This part holds a spray nozzle below a drone's motor and hides the last stretch of its hose. Positions are measured down from its top end.
- Top: the first 37 mm are glued into a socket of 12.3 mm bore.
- Bottom: the nozzle has a 12.3 mm socket, 11 mm deep, whose floor must lie at 142 mm. An M3 screw in the nozzle enters from the inboard side, 6 mm above that floor.
- The nozzle's hose port lies on the axis, below the floor.
- Hose: 6 mm outside. It comes from the inboard side, must enter below the upper socket and needs a bend radius of 25 mm.
- Load: the nozzle's 36 g, and knocks in handling.
- Crop spray, outdoors.
- 1,200 needed each year.

The two sockets ask for 12 mm outside. With a 1 mm wall the bore is 10 mm, so a 6 mm hose runs down the middle with room to spare.

The part is 7075-T6 tube, sawn to 142 mm. It is anodised after cutting, because bare 7075 corrodes in crop spray. The hose enters through a slot 7 mm wide and 22 mm long, from 41 to 63 mm down. It starts 4 mm below the upper socket, and its length lets the hose pass at a slant on its 25 mm bend. The slot is cut through the inboard wall only, because it makes the weakest section and the opposite wall has to stay whole against knocks.

A 3.1 mm hole at 136 mm, on the same side, takes the nozzle's screw. It keeps the nozzle from dropping off and from turning.

CAD program (FreeCAD, mm):

```python
"""Drop rod. The origin lies on its axis, 8 mm above its top end; z points up and -x inboard."""

import FreeCAD as App
import Part
from FreeCAD import Vector

M3_CLOSE = 3.1
ROD_D, ROD_WALL, ROD_TOP, ROD_L = 12, 1, -8, 142
ROD_SLOT = (22, 7)
ROD_SLOT_Z = -60
NOZZLE_Z = ROD_TOP - ROD_L
NOZZLE_SCREW_Z = 6
X = Vector(1, 0, 0)
Z = Vector(0, 0, 1)


def boss(d, at, along, length):
    return Part.makeCylinder(d / 2, length, Vector(*at), along)


def hole(shape, d, at, along, depth):
    return shape.cut(boss(d, at, along, depth))


def slot(length, width, z, depth):
    r = width / 2
    top = z + length / 2
    bottom = z - length / 2
    wire = Part.Wire([
        Part.LineSegment(Vector(0, r, bottom + r), Vector(0, r, top - r)).toShape(),
        Part.Arc(Vector(0, r, top - r), Vector(0, 0, top), Vector(0, -r, top - r)).toShape(),
        Part.LineSegment(Vector(0, -r, top - r), Vector(0, -r, bottom + r)).toShape(),
        Part.Arc(Vector(0, -r, bottom + r), Vector(0, 0, bottom), Vector(0, r, bottom + r)).toShape(),
    ])
    return Part.Face(wire).extrude(X * -depth)


def make_drop_rod():
    rod = boss(ROD_D, (0, 0, NOZZLE_Z), Z, ROD_L)
    rod = hole(rod, ROD_D - 2 * ROD_WALL, (0, 0, NOZZLE_Z), Z, ROD_L)
    rod = rod.cut(slot(*ROD_SLOT, ROD_SLOT_Z, ROD_D))
    rod = hole(rod, M3_CLOSE, (0, 0, NOZZLE_Z + NOZZLE_SCREW_Z), X * -1, ROD_D)
    return rod


result = make_drop_rod()
Part.show(result)
```
